A slope mower's cutter spindle hangs in a housing bolted to a 4 mm deck sheet. The sheet alone is too limp there and needs local reinforcement from below.

Dimensions are from the spindle's axis, x to the rear:
- The housing's body, 100 mm across, passes through the sheet. Its flange lies on top.
- Six M10 bolts come from below on a 132 mm circle, the first on the x axis. Their heads are 6.4 mm high, and the flange is tapped 12 mm deep.
- Two upright stiffeners cross the top of the sheet, at x = -110 to -107 and x = 108 to 114.
- A cup of 57 mm radius spins 15 mm below the sheet's underside. Nothing may touch it.
- Worst load: one knife folded back gives a rotating side force of 5 kN, 80 mm below the sheet.
- Wet grass and grit; 150 a year.

The side force tilts the housing with 5 kN x 80 mm = 400 N m. On a 132 mm circle that pulls the worst bolt with 4 x 400 / (6 x 0.132) = 2.0 kN. The reinforcement has to spread this pull into the stiffeners.

I make it a flat S355 plate, laser-cut, welded under the deck and powder-coated. It is 260 mm square, so its edges lie at ±130 mm and reach past both stiffeners. The corners are rounded to 50 mm, which leaves no sharp end to the weld.

The spinning cup limits the thickness. Plate of 6 mm and a 6.4 mm bolt head take 12.4 of the 15 mm, leaving 2.6 mm. An 8 mm plate would leave only 0.6 mm.

The middle hole is 100.5 mm, and the six bolt holes are 11 mm. An M10 x 20 bolt then passes 10 mm of sheet and plate and has 10 mm of thread in the flange.

The part in OpenSCAD (millimetres):

```openscad
// Doubler.

$fn = 96;

clear_10 = 11;  // clearance hole
housing_d = 100;
flange_pcd = 132;
doubler_t = 6;
side = 260;
corner_r = 50;
eps = 0.01;

module bolt_circle(diameter, count, start = 0) {
    for (k = [0 : count - 1])
        rotate(start + 360 * k / count)
            translate([diameter / 2, 0])
                children();
}

module oblong(u, v, radius) {
    offset(r = radius)
        square([u - 2 * radius, v - 2 * radius], center = true);
}

// A plate of thickness t about the XY plane; the children are its holes.
module flat_plate(u, v, radius, t) {
    difference() {
        linear_extrude(height = t, center = true)
            oblong(u, v, radius);
        linear_extrude(height = t + 2 * eps, center = true)
            children();
    }
}

flat_plate(side, side, corner_r, doubler_t) {
    circle(d = housing_d + 0.5, $fn = 192);
    bolt_circle(flange_pcd, 6)
        circle(d = clear_10);
}
```
